When the pumps of an underwater cleaner stop, the dirt in its box must not fall back down the two suction pipes, so each pipe's mouth needs a non-return cover, 40 a year. The mouth is level and oval, 160 mm across and 166 mm fore and aft outside, with a 4.7 mm wall; measured from its centre, a weight plate of 158 x 164 mm is to be bolted on top with two M5 at 35 mm left and right, and a fixed bar 19 mm wide, level with the mouth, has two M5 threads at 35 mm left and right, 101 mm behind, under a clamping strip 16 mm wide. The cover must open about 20° in a flow of 15 L/s of gritty water, then hold back about 1.4 kPa when shut.

A pinned hinge would jam with grit. A sheet of rubber can be seal and hinge at once, so the part is cut by laser from 3 mm EPDM, which needs no tool and lasts in water.

The cover is 168 x 174 mm and laps over the rim by about 4 mm all round. Behind it a tail 100 mm wide runs under the clamping strip. Between the weight plate's edge and the strip, 11 mm of bare rubber is left to bend.

Shut, the water presses on the bore with 1.4 kPa · 0.0184 m² = 26 N. The weight plate carries that to the rim, so the rubber only has to seal. All four holes are 5.5 mm for M5.

The part in FreeCAD (millimetres):

```python
"""Flap. Its tail is the hinge. The centre of the pipe's mouth lies at (0, 180.9, 888), with y to the rear and z up."""

import FreeCAD as App
import Part
from FreeCAD import Vector
from math import radians, tan

CLEAR = {3: 3.4, 4: 4.5, 5: 5.5, 6: 6.6, 8: 9, 10: 11, 12: 13}
LEAN = 15
TUBE_FOOT_Y = -57
STANDPIPE_Z = 888
FLAP_W = 168
FLAP_L = 174
FLAP_T = 3
FLAP_TAIL_W = 100
FLAP_SCREW_X = 35
FLAP_BAR_Y = 282
FLAP_STRIP_W = 16
SIDES = (-1, 1)  # left, right


def holes(places, d, depth):
    return [Part.makeCylinder(d / 2, depth + 0.4, place - Vector(0, 0, 0.2)) for place in places]


def tube_y(z):
    return TUBE_FOOT_Y + z * tan(radians(LEAN))


FLAP_Y = tube_y(STANDPIPE_Z)
FLAP_PLATE_HOLES, FLAP_STRIP_HOLES = ([Vector(s * FLAP_SCREW_X, y, STANDPIPE_Z) for s in SIDES] for y in (FLAP_Y, FLAP_BAR_Y))

r = FLAP_W / 2
front = FLAP_Y - (FLAP_L - FLAP_W) / 2
rear = FLAP_Y + (FLAP_L - FLAP_W) / 2
front_left, front_right = (Vector(s * r, front, STANDPIPE_Z) for s in SIDES)
rear_left, rear_right = (Vector(s * r, rear, STANDPIPE_Z) for s in SIDES)
outline = Part.Wire([
    Part.Arc(front_left, Vector(0, front - r, STANDPIPE_Z), front_right).toShape(),
    Part.LineSegment(front_right, rear_right).toShape(),
    Part.Arc(rear_right, Vector(0, rear + r, STANDPIPE_Z), rear_left).toShape(),
    Part.LineSegment(rear_left, front_left).toShape(),
])
plate = Part.Face(outline).extrude(Vector(0, 0, FLAP_T))
tail = Part.makeBox(FLAP_TAIL_W, FLAP_BAR_Y + FLAP_STRIP_W / 2 - FLAP_Y, FLAP_T, Vector(-FLAP_TAIL_W / 2, FLAP_Y, STANDPIPE_Z))

flap = plate.fuse(tail).removeSplitter()
flap = flap.cut(holes(FLAP_PLATE_HOLES + FLAP_STRIP_HOLES, CLEAR[5], FLAP_T))

result = flap
Part.show(result)
```
